Inside a drone's sensor pod, a metal plate carries the instruments. At one end it hangs from two feet above the pod's plastic lid. You are designing the link between plate and foot, 60 a year.

Heights are from the plate's top face. The lid's underside is at 87.5 mm and the foot's underside at 90.7 mm, with plastic 3.2 mm thick between. The lid has a 7.6 mm hole there.

An M4 x 10 screw comes up through the 2 mm plate. An M4 x 20 countersunk screw comes down through the foot, which is 10.8 mm thick. A hard landing at 3 g puts about 20 N on each link. The lid must not be squeezed, because plastic creeps and the foot would work loose.

Twenty newtons is nothing for a metal rod, so the joint with the lid decides the shape. I turn the pillar from 10 mm 6061-T6 bar.

The full diameter runs 87.1 mm up, to 0.4 mm below the lid. From there a 7 mm spigot, 3.6 mm long, passes through the hole and meets the foot's underside at 90.7 mm. The upper screw then clamps metal on metal, with no preload in the plastic between shoulder and foot. A 3.2 mm spigot would be only as long as the lid is thick, and a printed lid can come out 0.3 mm thicker, so the screw would squeeze it before the foot meets the spigot. At 3.6 mm the spigot is still 0.1 mm longer than such a lid is thick, which I leave for the tolerance of turning. The 10 mm bar leaves a shoulder wide enough to overlap the 7.6 mm hole by 1.2 mm all round.

Both ends are tapped M4, 12 mm deep. The lower screw enters by 8 mm and the upper one by 9.2 mm, so neither reaches the end of its thread. The spigot keeps 1.5 mm of wall round the M4. Both ends have 0.4 mm chamfers.

The part in FreeCAD (millimetres):

```python
"""Pod pillar."""

import FreeCAD as App
import Part
from FreeCAD import Vector

PITCH = {2: 0.4, 2.5: 0.45, 3: 0.5, 4: 0.7, 5: 0.8, 8: 0.75, 16: 1}  # M8 and M16 are fine threads
LEAD_IN = 0.4
LID_Z = 306
LID_H = 4
LID_KEY = 0.8
PLINTH_Z = 195.5
LIDAR_BASE_H = 21
BRACKET_T = 2
BRACKET_Z = PLINTH_Z + LIDAR_BASE_H
FLOOR_Z = BRACKET_Z + BRACKET_T
PILLAR_PLAY = 0.4  # under the lid: 0.3 for a lid that prints thick, 0.1 for turning
PILLAR_D, PILLAR_THREAD, PILLAR_SPIGOT = 10, 12, (7, LID_H - LID_KEY + PILLAR_PLAY)  # the spigot meets the foot through the lid
Z = Vector(0, 0, 1)


def bore(shape, at, way, d, depth):
    return shape.cut(Part.makeCylinder(d / 2, depth, Vector(*at), way))


def tap(shape, at, way, d, depth):
    """A blind thread, with its tap drill four pitches deeper."""
    shape = bore(shape, at, way, d, depth)
    return bore(shape, at, way, d - PITCH[d], depth + 4 * PITCH[d])


FOOT_Z = LID_Z + LID_H - LID_KEY

pillar = Part.makeCylinder(PILLAR_D / 2, FOOT_Z - FLOOR_Z - PILLAR_SPIGOT[1])
pillar = pillar.fuse(Part.makeCylinder(PILLAR_SPIGOT[0] / 2, FOOT_Z - FLOOR_Z)).removeSplitter()
ends = [e for e in pillar.Edges
        if min(abs(e.CenterOfMass.z), abs(e.CenterOfMass.z - (FOOT_Z - FLOOR_Z))) < 1e-4]
pillar = pillar.makeChamfer(LEAD_IN, ends)
pillar = tap(pillar, (0, 0, 0), Z, 4, PILLAR_THREAD)
pillar = tap(pillar, (0, 0, FOOT_Z - FLOOR_Z), -Z, 4, PILLAR_THREAD)

result = pillar
Part.show(result)
```
